A robot joint's electronics bay needs a lid that also steadies the turning cable tube. Heights run inward from the lid's flat outer face; x and y from the axis.

- Housing: 65.5 outside, end face at 3, bore 57; M2 threads on a 61.2 circle at 48°, 132°, 222° and 318°, for pan heads 4 x 1.6.
- Tube bearing 15 x 21 x 4, from -2 to 2; its outer ring must be free to slide.
- A 30 mm ring turns from 2.4 inward. Screw heads and pins out to radius 20 reach 3.7.
- Power sockets 10.2 x 5.2 at (-6, ±21.6), ending at 0.4; signal sockets 8.25 x 4.25 at (6, ±21.6), ending at 1.3, with plugs pulled by hand.
- A capacitor, 6.3 across, at (16.2, 17.4) reaches 2.9.
- Cables leave through a 10.8 bore and must not chafe.

Indoor use; 1,500 a year.

Most of the lid is round, so it is turned from a 6061-T6 slug; pockets and windows are milled afterwards, and it is clear anodised.

The plate is 3 mm thick, too thin to hold the bearing, so a hub stands out behind it: 28 mm across, which leaves 3.5 mm round the 21 mm seat, then 22 mm. The seat's floor lies 0.5 mm behind the bearing, which gives it room to float. A seat of 21.00 mm would have no play on the ring, and anodising narrows it by about 0.01 mm, so the seat is drawn at 21.02 mm and held to 21.007 to 21.028 mm (G7), measured after anodising, so that the ring slides. The bore's mouth is rounded by 1.3 mm for the cables.

Inside, a 31.5 mm recess clears the turning ring by 0.75 mm per side. A 1.5 mm spigot centres the lid in the housing. Windows leave 0.4 mm along each socket's sides, but a 1.25 mm corner radius would leave only 0.05 mm at its square corners, too little for soldered sockets. The radius is therefore 0.75 mm, cut with a 1.5 mm mill, which leaves 0.25 mm there. Scoops 1.3 mm deep bring the signal sockets' mouths level with their floor and make room for fingers. Screw pockets 1.7 mm deep sink the heads. The uneven screw angles let the lid fit one way only, so the windows always meet their sockets.

CAD program (CadQuery, mm):

```python
"""Rear cover."""

import math
import cadquery as cq

OVERALL, BODY_LENGTH = 72.93, 67.5
REAR = OVERALL - BODY_LENGTH
SLIP = 0.02  # play of the spigot and of the bearing's seat, which is G7 after anodising
LEAD_IN = (cq.Sketch.chamfer, 0.3)
BEVEL = (cq.Sketch.chamfer, 0.5)
M1_6, M2, M2_5, M3 = 1.6, 2, 2.5, 3
CLEAR = {M1_6: 1.8, M2: 2.2, M2_5: 2.7, M3: 3.5}
BORE = 10.8
MOUTH = (cq.Sketch.fillet, 1.3)
HOUSING_D = 65.5
HOUSING_AT = 3
BAY_D = 57
SOCKET_X, SOCKET_Y = 6, 21.6
POWER_SOCKET = (10.2, 5.2, 10.2)
SIGNAL_SOCKET = (8.25, 4.25, 4.2)
BULK_R, BULK_ANGLE, BULK_ROOM_D, BULK_ROOM_AT = 23.8, 47, 7.5, 2.4  # bus capacitor, a 6.3 x 7.7 can
HUB_D, HUB_H, HUB_TIP_D = 28, 3, 22
COVER_SPIGOT, RING_ROOM_D, RING_ROOM_AT, HEAD_ROOM_D, HEAD_ROOM_AT = 1.5, 31.5, 1.8, 43, 3.4
TUBE_BEARING, TUBE_BEARING_AT, END_FLOAT = (15, 21, 4), -2, 0.5  # 6702; it floats, as the joint's output bearing locates the tube
COVER_CIRCLE, COVER_POCKET_W, COVER_POCKET = 61.2, 4.6, 1.7
COVER_ANGLES = (48, 132, 222, 318)  # uneven, so that the cover screws on one way only
WINDOW_PLAY, WINDOW_CORNER = 0.4, 0.75  # the corners clear the sockets' square ones by 0.25
SCOOP_X, SCOOP_SIZE, SCOOP = 6.3, (11.4, 9, 2.4), 1.3  # room for the fingers round each signal plug
COVER_OUTSIDE = [
    (HUB_TIP_D, -REAR, LEAD_IN), (HUB_TIP_D, -HUB_H, (cq.Sketch.fillet, 0.8)), (HUB_D, -HUB_H, BEVEL), (HUB_D, 0), (HOUSING_D, 0, BEVEL),
    (HOUSING_D, HOUSING_AT, LEAD_IN), (BAY_D - SLIP, HOUSING_AT), (BAY_D - SLIP, HOUSING_AT + COVER_SPIGOT, LEAD_IN)]
COVER_INSIDE = [
    (BORE, -REAR, MOUTH), (BORE, TUBE_BEARING_AT - END_FLOAT - 0.2, LEAD_IN), (TUBE_BEARING[1] - 2, TUBE_BEARING_AT - END_FLOAT - 0.2),
    (TUBE_BEARING[1] - 2, TUBE_BEARING_AT - END_FLOAT), (TUBE_BEARING[1] + SLIP, TUBE_BEARING_AT - END_FLOAT), (TUBE_BEARING[1] + SLIP, RING_ROOM_AT, LEAD_IN),
    (RING_ROOM_D, RING_ROOM_AT), (RING_ROOM_D, HEAD_ROOM_AT, LEAD_IN), (HEAD_ROOM_D, HEAD_ROOM_AT),
    (HEAD_ROOM_D, HOUSING_AT + COVER_SPIGOT, LEAD_IN)]


def polar(radius, angle, across=0):
    """x and y of a point on a ray, or to the left of it."""
    c, s = math.cos(math.radians(angle)), math.sin(math.radians(angle))
    return radius * c - across * s, radius * s + across * c


COVER_SPOTS = [polar(COVER_CIRCLE / 2, angle) for angle in COVER_ANGLES]
BULK_SPOT = polar(BULK_R, BULK_ANGLE)
POWER_SPOTS = [(-SOCKET_X, side * SOCKET_Y) for side in (1, -1)]
SIGNAL_SPOTS = [(SOCKET_X, side * SOCKET_Y) for side in (1, -1)]
SCOOP_SPOTS = [(SCOOP_X, y) for _, y in SIGNAL_SPOTS]
COVER_WINDOWS = [(spot, length + 2 * WINDOW_PLAY, width + 2 * WINDOW_PLAY)
                 for spots, (length, width, _) in ((POWER_SPOTS, POWER_SOCKET), (SIGNAL_SPOTS, SIGNAL_SOCKET)) for spot in spots]


def half_section(outside, inside):
    """The sketch that is revolved about Z."""
    corners = [*outside, *reversed(inside)]
    points = [(d / 2, z) for d, z, *_ in corners]
    section = cq.Sketch().polygon([*points, points[0]])
    for d, z, *edge in corners:
        for shape_it, size in edge:
            section.reset().vertices(cq.selectors.NearestToPointSelector((d / 2, z, 0)))
            shape_it(section, size)
    return section.reset()


cover = (
    cq.Workplane("XZ")
    .placeSketch(half_section(COVER_OUTSIDE, COVER_INSIDE))
    .revolve(360, (0, 0, 0), (0, 1, 0))
)

for angle in COVER_ANGLES:
    pocket = (
        cq.Workplane("XY")
        .center(*polar((COVER_CIRCLE + COVER_POCKET_W) / 2, angle))
        .slot2D(2 * COVER_POCKET_W, COVER_POCKET_W, angle)
        .extrude(COVER_POCKET)
    )
    cover = cover.cut(pocket)

scoop_length, scoop_width, scoop_corner = SCOOP_SIZE
for spot in SCOOP_SPOTS:
    scoop = (
        cq.Workplane("XY")
        .center(*spot)
        .rect(scoop_length, scoop_width)
        .extrude(SCOOP)
        .edges("|Z")
        .fillet(scoop_corner)
    )
    cover = cover.cut(scoop)

cover = cover.cut(
    cq.Workplane("XY").pushPoints(COVER_SPOTS).circle(CLEAR[M2] / 2).extrude(HOUSING_AT)
)

for spot, length, width in COVER_WINDOWS:
    window = (
        cq.Workplane("XY")
        .center(*spot)
        .rect(length, width)
        .extrude(HOUSING_AT + COVER_SPIGOT)
        .edges("|Z")
        .fillet(WINDOW_CORNER)
    )
    cover = cover.cut(window)

cover = cover.cut(
    cq.Workplane("XY", origin=(*BULK_SPOT, BULK_ROOM_AT)).circle(BULK_ROOM_D / 2).extrude(HOUSING_AT)
)

result = cover
```
